In a microscope's focus drive an acetal ring gear must stand still during fine focus and slip during coarse focus, and this part rubs on its flat face, which is 33 mm across with a 17 mm bore. It sits on a fixed 16 mm threaded sleeve with a flat 7 mm from the axis that runs on 0.5 mm under the gear; on its other side a three-wave spring washer, 17 x 30 mm and 0.7 mm high when fitted, presses with 70 N against a threaded ring that can be set 1.4 to 2.4 mm from the gear's face. About 100 N mm of holding torque is wanted from this face at a friction of 0.12, the knob around it leaves 50 mm of diameter, and the yearly need is 4,000.

The gear needs a smooth, fixed partner, and the spring's setting must not change as the gear slips. A flat brass washer with a D-shaped hole gives both: its flat stands 0.1 mm off the sleeve's, so it slides along the sleeve but can't turn, and no drag reaches the threaded ring to unscrew it.

The outside is 31 mm. That covers the 30 mm spring, whose crests would otherwise rub on the acetal, and stays within the gear's 33 mm face. Contact runs from 8.5 to 15.5 mm radius, a mean of 12 mm, which gives 0.12 x 70 x 12 = 101 N mm. The pressure is only 70 / 528 = 0.13 MPa.

At 1 mm thick it puts the threaded ring 1.7 mm from the gear, inside its range both ways, so the force can be trimmed. It is laser-cut from sheet, which needs no die for 4,000 a year, and tumbled to take the burrs off.

The model, in OpenSCAD:

```openscad
// Friction washer.

$fn = 96;

FLAT = 7;
eps = 0.01;

module friction_washer_flat() {
    difference() {
        circle(r = 15.5);
        intersection() {
            circle(r = 8.1);
            translate([-10, -10]) square([FLAT + 0.1 + 10, 20]);
        }
    }
}

linear_extrude(height = 1) friction_washer_flat();
```
